A gripper's flexible TPU finger needs a high-friction cover on its grip wall and tip. The cover must bend with the finger and must not peel off.

From the finger's pivot, x forward and y away from the work:

- Grip wall: face at y = -3.3, back at y = -1.6. It is 17.2 mm wide at x = 19 and 12.9 mm at the tip, x = 68.
- Behind the wall are open bays between ribs. The ribs meet it at x = 15.9 and every 10.4 mm from there to x = 57.3.
- The opposite finger mirrors this one. The tips must meet before the heels, to pinch a card.
- Each pad presses with 4.7 N and shares a 250 g load.
- TPU softens with heat: 80 °C at most.
- Two per gripper, 2,000 a year.

Silicone of 40 Shore A grips well and bends with the finger, but it does not bond to TPU, so the shape has to hold it. I inject liquid silicone round the finished finger and cure it at 80 °C.

Four straps, 4.3 mm wide, run behind the wall through the bays. Lips 1.3 mm thick cover the wall's edges, and a closed cap surrounds the tip. Nothing has to be stretched over the finger or glued.

The pad starts 1.9 mm thick at the heel and leans in 1.5°. Over its 51.4 mm it gains 1.35 mm, so the tips of two fingers meet first.

The face has a tread of diamond pockets, 3.1 mm square and 0.7 mm deep, which leaves 1.2 mm of silicone under them at the heel. A side slide forms the tread, and 15° of draft lets it draw out. The halves part at mid-width, and the gate is in the cap's nose.

The model, in CadQuery:

```python
"""Grip sleeve."""

from math import cos, radians, sin, tan
import cadquery as cq

WEDGE = 10  # half angle; the finger leans in as much, so its grip face runs straight ahead
ROW_X, ROW_Y = 11.8, 7.5  # the middle one of its three holes
FINGER_HALF = 11  # half its depth at the holes
FINGER_REAR, FINGER_TIP = -6, 57  # along its axis from the holes
FINGER_W = 17.5  # as moulded; the carrier plates squeeze its root down to their standoffs
FINGER_TAPER = 2.6  # of each side, from the root to the tip
FINGER_WALL = 1.7
FINGER_EDGE = 1  # round, along the outer wall
DRAFT = 1  # each way from the parting
FINGER_LEAN = FINGER_W / 2 * tan(radians(DRAFT))  # what the draft adds at the parting
RIB_FIRST, RIB_PITCH, RIBS = 5.6, 10.2, 5  # the first closes the root, the last the tip
RIB_HINGE = 1
PAD_Y = -5.2  # its face, at the heel
PAD_TOE = 1.5  # the face leans in, so that the tips meet first and pinch thin work
PAD_FROM, PAD_TO = 18.6, 70
RAIL_Y, RAIL_T = -2.3, 1.3  # the lips over the edges of the finger's wall
STRAP_Y, STRAP_W, STRAPS = -0.8, 4.3, 4  # they pass behind that wall, between the ribs
STRAP_PITCH = RIB_PITCH / cos(radians(WEDGE))
CAP_FROM, CAP_WALL, CAP_NOSE, CAP_EDGE = 46.2, 1.5, 3, 1.2
CAP_SEAM = 0.15  # over the cap's back, where the mould parts
GATE_Y, GATE_D, GATE_STUB = -3.8, 1.6, 0.3  # in the cap's nose
TREAD_LATTICE, TREAD_POCKET, TREAD_DEPTH, TREAD_DRAFT = 4, 3.1, 0.7, 15
TREAD_FIRST, TREAD_BORDER, TREAD_SIDE_ROWS = 20, 0.7, 3
CARRIER_FRONT = 5.8


def polar(r, angle):
    return r * cos(radians(angle)), r * sin(radians(angle))


def on_finger(along, across):
    """A point given along and across the finger's axis."""
    a = radians(WEDGE)
    return ROW_X + along * cos(a) + across * sin(a), ROW_Y - along * sin(a) + across * cos(a)


def half_depth(along):
    return FINGER_HALF - along * tan(radians(WEDGE))


def pad_y(x):
    return PAD_Y - (x - PAD_FROM) * tan(radians(PAD_TOE))


def crossing(p, p_angle, q, q_angle):
    """Where two lines meet, each given by a point and its direction."""
    (a, b), (c, d) = polar(1, p_angle), polar(1, q_angle)
    t = ((q[0] - p[0]) * d - (q[1] - p[1]) * c) / (a * d - b * c)
    return p[0] + t * a, p[1] + t * b


def finger_place(body):
    return body.rotate((0, 0, 0), (0, 0, 1), -WEDGE).translate((ROW_X, ROW_Y, 0))


RIBS_AT = [RIB_FIRST + k * RIB_PITCH for k in range(RIBS)]


def side_view(grown):
    """The finger's taper in width, so much larger each side."""
    root, end = FINGER_W / 2 + grown, 1.2 * FINGER_TIP
    tip = root - (end - CARRIER_FRONT) * tan(radians(FINGER_TAPER))
    return (
        cq.Workplane("XZ")
        .polyline([(2 * FINGER_REAR, -root), (CARRIER_FRONT, -root), (end, -tip), (end, tip), (CARRIER_FRONT, root), (2 * FINGER_REAR, root)])
        .close()
        .extrude(2 * FINGER_HALF, both=True)
    )


def finger_windows():
    """The rooms between walls and ribs, as they are at the parting."""
    inner = lambda along: half_depth(along) - FINGER_WALL / cos(radians(WEDGE))
    rib = RIB_HINGE / 2 + FINGER_LEAN
    rooms = [(a + rib, b - rib) for a, b in zip(RIBS_AT, RIBS_AT[1:])]
    return [[(a, -inner(a)), (b, -inner(b)), (b, inner(b)), (a, inner(a))] for a, b in rooms]


def make_finger():
    """Its middle hole is the origin, and it points along x. The mould parts at z = 0."""
    finger = (
        cq.Workplane("XY")
        .polyline([(along, k * half_depth(along)) for along, k in ((FINGER_REAR, -1), (FINGER_TIP, -1), (FINGER_TIP, 1), (FINGER_REAR, 1))])
        .close()
        .extrude(FINGER_W, taper=DRAFT)
        .intersect(side_view(0))
    )
    finger = (
        finger.edges()
        .filter(lambda e: e.BoundingBox().zmin > FINGER_EDGE and e.Center().y > FINGER_EDGE)
        .fillet(FINGER_EDGE)
    )
    for window in finger_windows():
        finger = finger.cut(cq.Workplane("XY").polyline(window).close().extrude(FINGER_W / 2, taper=-DRAFT))
    return finger.mirror("XY", union=True)


def pad_half_width(x):
    along = (x - ROW_X) * cos(radians(WEDGE)) - (pad_y(x) - ROW_Y) * sin(radians(WEDGE))
    return FINGER_W / 2 + RAIL_T - (along - CARRIER_FRONT) * tan(radians(FINGER_TAPER))


def tread():
    """The diamond pockets of the grip face, inside its border."""
    step = TREAD_LATTICE / 2**0.5
    face = cq.Plane(origin=(0, pad_y(0), 0), xDir=(*polar(1, -PAD_TOE), 0), normal=(*polar(1, 90 - PAD_TOE), 0))
    start, end = PAD_FROM - step, PAD_TO - TREAD_BORDER
    edge = lambda x: pad_half_width(x) - TREAD_BORDER
    spots = [(TREAD_FIRST + i * step, j * step) for i in range(round((PAD_TO - TREAD_FIRST) / step)) for j in range(-TREAD_SIDE_ROWS, TREAD_SIDE_ROWS + 1) if (i + j) % 2 == 0]
    border = (
        cq.Workplane(face)
        .polyline([(start, -edge(start)), (end, -edge(end)), (end, edge(end)), (start, edge(start))])
        .close()
        .extrude(TREAD_DEPTH)
    )
    return (
        cq.Workplane(face)
        .pushPoints(spots)
        .polygon(4, TREAD_POCKET * 2**0.5)
        .extrude(TREAD_DEPTH, taper=TREAD_DRAFT)
        .intersect(border)
    )


def sleeve_envelope():
    """The sleeve's outside, before the finger and the tread are taken from it."""
    shoulder = on_finger(CAP_FROM, half_depth(CAP_FROM) + CAP_WALL)
    nose = crossing(shoulder, -2 * WEDGE, (PAD_TO, 0), 90)
    throat = crossing(shoulder, 90 - WEDGE, (0, RAIL_Y), 0)
    trim = CAP_NOSE * tan(radians(45 - WEDGE))  # what the nose's round takes off each line
    dx, dy = polar(trim, 180 - 2 * WEDGE)
    outline = (
        cq.Workplane("XY")
        .moveTo(PAD_FROM, PAD_Y)
        .lineTo(PAD_TO, pad_y(PAD_TO))
        .lineTo(PAD_TO, nose[1] - trim)
        .tangentArcPoint((nose[0] + dx, nose[1] + dy), relative=False)
        .lineTo(*shoulder)
        .lineTo(*throat)
        .lineTo(PAD_FROM, RAIL_Y)
        .close()
    )
    sleeve = outline.extrude(FINGER_W, both=True)
    straps = (
        cq.Workplane("XY")
        .pushPoints([(PAD_FROM + k * STRAP_PITCH, RAIL_Y) for k in range(STRAPS)])
        .rect(STRAP_W, STRAP_Y - RAIL_Y, centered=False)
        .extrude(FINGER_W, both=True)
    )
    sleeve = sleeve.union(straps).intersect(finger_place(side_view(RAIL_T)))
    sleeve = (
        sleeve.edges()
        .filter(lambda e: e.Center().x > shoulder[0] + CAP_WALL and e.Center().y > pad_y(PAD_TO) + CAP_WALL and abs(e.Center().z) > CAP_EDGE)
        .fillet(CAP_EDGE)  # round the back and the nose of the cap
    )
    seam = (
        outline.toPending()
        .offset2D(CAP_SEAM)
        .extrude(CAP_SEAM, both=True)
        .intersect(
            cq.Workplane("XY", origin=(shoulder[0], GATE_Y, 0))
            .box(FINGER_TIP, FINGER_HALF, FINGER_W, centered=(False, False, True))
        )
    )
    gate = cq.Workplane("YZ", origin=(PAD_TO, GATE_Y, 0)).circle(GATE_D / 2).extrude(GATE_STUB)
    return sleeve.union(seam).union(gate)


def make_grip_sleeve():
    return sleeve_envelope().cut(tread()).cut(finger_place(make_finger()))


result = make_grip_sleeve()
```
